The middle section of an electric cylinder holds the motor's stator and joins the front head to the bearing block, whose faces lie 151 mm apart. Measured from the front face, the head's 67.96 mm spigot enters 8 mm, the stator (76.1 mm across, 55 mm long, end turns 70 mm across) starts at 42.5 mm, an M23 connector with M3 screws on a 20 mm square sits on top at 127 mm, 21 mm off the axis, and the block's 77.96 mm spigot enters the last 6 mm, holding a keyed guard flange 77.8 mm across and 1.8 mm thick in front of it. Four M6 bolts on a 66.5 mm square, their shanks waisted to 5.3 mm, pass through and a 3 mm dowel clocks each end; the stator reacts 5.2 N m and its winding may reach 130 °C, an M4 earth lug needs bare metal inside, coolant sprays the outside, the body may be 95 mm wide, and 500 are needed a year.

The four bolt holes are 151 mm long and 7.2 mm across, 21 diameters deep, so I let an extrusion die make them, with an 82.8 mm square outline and a 66 mm bore. From the rear the bores step down: 78, 76, 74 and 68 mm. All can be cut in one chucking, which keeps head, stator and block in line.

The stator shrinks in by 0.1 mm. Aluminium outgrows steel by about 0.0009 mm per degree at this diameter, so the grip is gone some 110 K above room temperature. Epoxy in a 0.15 mm deep groove between two 10 mm lands therefore holds it as well. The wall is 3.25 mm at that groove and 2.4 mm round the block's spigot.

The earth screw's seat faces the open end, with the screw's axis 30° off the housing's, so a straight driver reaches it. Anodising protects the outside; seats, joint faces and earth face are masked.

The part in OpenSCAD (millimetres):

```openscad
// Motor housing. Its z runs from the front face, on the rod's side, to the rear; its y is up.

$fn = 96;
eps = 0.01;

TUBE_FRAME = 82.8;
CORNER_R = 4;
HEAD_L = 29.5;
HOUSING_L = 151;
HOUSING_X = HEAD_L;
TIE_PITCH = 66.5;
DOWEL_AT = [-25.5, -36.5];
DOWEL_D = 3;
DOWEL_IN = 6;
DOWEL_SLIP = DOWEL_D + 0.3;
SPIGOT_D = 78;
SPIGOT_L = 6;
PITCH = [[3, 0.5], [4, 0.7]];  // ISO 261 coarse threads
DRILL_POINT = 140;  // carbide drills on the machines
JIG_POINT = 118;  // steel drills in jigs
STATOR_D = 76;
STACK_L = 55;
STATOR_X = 72;
HEAD_SPIGOT_D = 68;
HEAD_SPIGOT_L = 8;
POWER_AT = [156.5, 21];
FLANGE_PITCH = 20;
WIRE_HOLE_D = 14;
WIRE_HOLE_DEPTH = 17;
FLANGE_TAP_DEPTH = 7.5;
SCREW_GLAND_D = 5.5;
SCREW_GLAND_DEPTH = 0.8;
GROMMET_SEAT_D = 15.5;
GROMMET_COLLAR = 1;
TIE_BORE = 7.2;
END_TURN_BORE = 74;
STATOR_Z = STATOR_X - HOUSING_X;
STATOR_LAND = 10;
STATOR_BOND = 0.15;
BOND_GROOVE = [
    [STATOR_D, STATOR_Z + STATOR_LAND],
    [STATOR_D + 2 * STATOR_BOND, STATOR_Z + STATOR_LAND + 1],
    [STATOR_D + 2 * STATOR_BOND, STATOR_Z + STACK_L - STATOR_LAND - 1],
    [STATOR_D, STATOR_Z + STACK_L - STATOR_LAND]
];
GUARD_T = 1.8;
GUARD_Z = HOUSING_L - SPIGOT_L - 0.1 - GUARD_T;  // the block's spigot shuts the lead guard's flange in against this step
// Corners of the bore: diameter, z and, where there is one, chamfer
HOUSING_INSIDE = [
    [HEAD_SPIGOT_D, 0, 0.8],
    [HEAD_SPIGOT_D, HEAD_SPIGOT_L + 1, 0.5],
    [END_TURN_BORE, HEAD_SPIGOT_L + 1],
    [END_TURN_BORE, STATOR_Z, 0.3],
    [STATOR_D, STATOR_Z],
    each BOND_GROOVE,
    [STATOR_D, GUARD_Z, 0.3],
    [SPIGOT_D, GUARD_Z],
    [SPIGOT_D, HOUSING_L, 0.6]
];
// the notch that clocks the guard
GUARD_KEY_D = 4;
GUARD_KEY_L = 3;
GUARD_KEY_R = 36.8;
GUARD_KEY_ANGLE = 225;
// the earth screw leans toward the open end, where a straight driver reaches it
EARTH_ANGLE = 303;
EARTH_R = 40.2;
EARTH_Z = 126.5;
EARTH_TILT = 30;
EARTH_THREAD = 4;
EARTH_DEPTH = 7.8;
EARTH_SEAT_D = 10;

module corners_of(width, height)
    for (i = [-1, 1], j = [-1, 1])
        translate([i * width / 2, j * height / 2]) children();

function radial(corner) = [corner[0] / 2, corner[1]];
function toward(a, b, distance) = a + (b - a) * distance / norm(b - a);

// The points (radius, z) of a bore's contour, with its chamfers; its two ends run out into end faces.
function contour(corners) =
    let (
        last = corners[len(corners) - 1],
        path = [[corners[0][0] + 10, corners[0][1]], each corners, [last[0] + 10, last[1]]]
    )
    [for (i = [1 : len(corners)])
        let (p = radial(path[i]))
        each len(path[i]) < 3 ? [p] : [
            toward(p, radial(path[i - 1]), path[i][2]),
            toward(p, radial(path[i + 1]), path[i][2])
        ]];

// The room in a bore, open at both ends.
module room(corners) {
    rim = contour(corners);
    first = rim[0];
    last = rim[len(rim) - 1];
    rotate_extrude($fn = 192)
        polygon([
            [0, first[1] - eps], [first[0], first[1] - eps],
            each rim,
            [last[0], last[1] + eps], [0, last[1] + eps]
        ]);
}

function point_of(d, angle) = d / 2 / tan(angle / 2);
function tap_drill(thread) = thread - lookup(thread, PITCH);

// A blind thread is drilled two pitches deeper.
function drilled_depth(thread, depth) = depth + 2 * lookup(thread, PITCH);

// A flat-bottomed hole, down from z = 0.
module pocket(d, depth)
    translate([0, 0, -depth]) cylinder(d = d, h = depth + eps);

// A drilled hole, down from z = 0.
module blind(d, depth, angle = DRILL_POINT)
    rotate_extrude()
        polygon([[0, eps], [d / 2, eps], [d / 2, -depth], [0, -depth - point_of(d, angle)]]);

// A blind tapped hole, down from z = 0.
module tapped(thread, depth, angle = DRILL_POINT) {
    pocket(thread, depth);
    blind(tap_drill(thread), drilled_depth(thread, depth), angle);
}

// The wire hole and four M3 holes under a connector. These run through the wall, two of them
// into a bolt hole, where the bolt's waist clears the screws; so each is sealed under the
// flange and under the screw's head.
module connector_seat(x, z)
    translate([x, TUBE_FRAME / 2, z]) rotate([-90, 0, 0]) {
        pocket(WIRE_HOLE_D, WIRE_HOLE_DEPTH);
        pocket(GROMMET_SEAT_D, GROMMET_COLLAR);
        corners_of(FLANGE_PITCH, FLANGE_PITCH) {
            tapped(3, FLANGE_TAP_DEPTH);
            pocket(SCREW_GLAND_D, SCREW_GLAND_DEPTH);
        }
    }

module earth_seat()
    rotate([0, 0, EARTH_ANGLE]) translate([EARTH_R, 0, EARTH_Z]) rotate([0, -EARTH_TILT, 0]) {
        cylinder(d = EARTH_SEAT_D, h = 2 * EARTH_SEAT_D);
        tapped(EARTH_THREAD, EARTH_DEPTH, JIG_POINT);
    }

module extrusion()
    linear_extrude(HOUSING_L)
        difference() {
            offset(r = CORNER_R) square(TUBE_FRAME - 2 * CORNER_R, center = true);
            corners_of(TIE_PITCH, TIE_PITCH) circle(d = TIE_BORE);
        }

difference() {
    extrusion();
    room(HOUSING_INSIDE);
    connector_seat(POWER_AT[1], POWER_AT[0] - HOUSING_X);
    earth_seat();
    rotate([0, 0, GUARD_KEY_ANGLE]) translate([GUARD_KEY_R, 0, GUARD_Z])
        pocket(GUARD_KEY_D, GUARD_KEY_L);
    translate([DOWEL_AT[0], DOWEL_AT[1], 0]) rotate([180, 0, 0])
        blind(DOWEL_SLIP, DOWEL_IN, JIG_POINT);
    translate([DOWEL_AT[0], DOWEL_AT[1], HOUSING_L])
        blind(DOWEL_SLIP, DOWEL_IN, JIG_POINT);
}
```
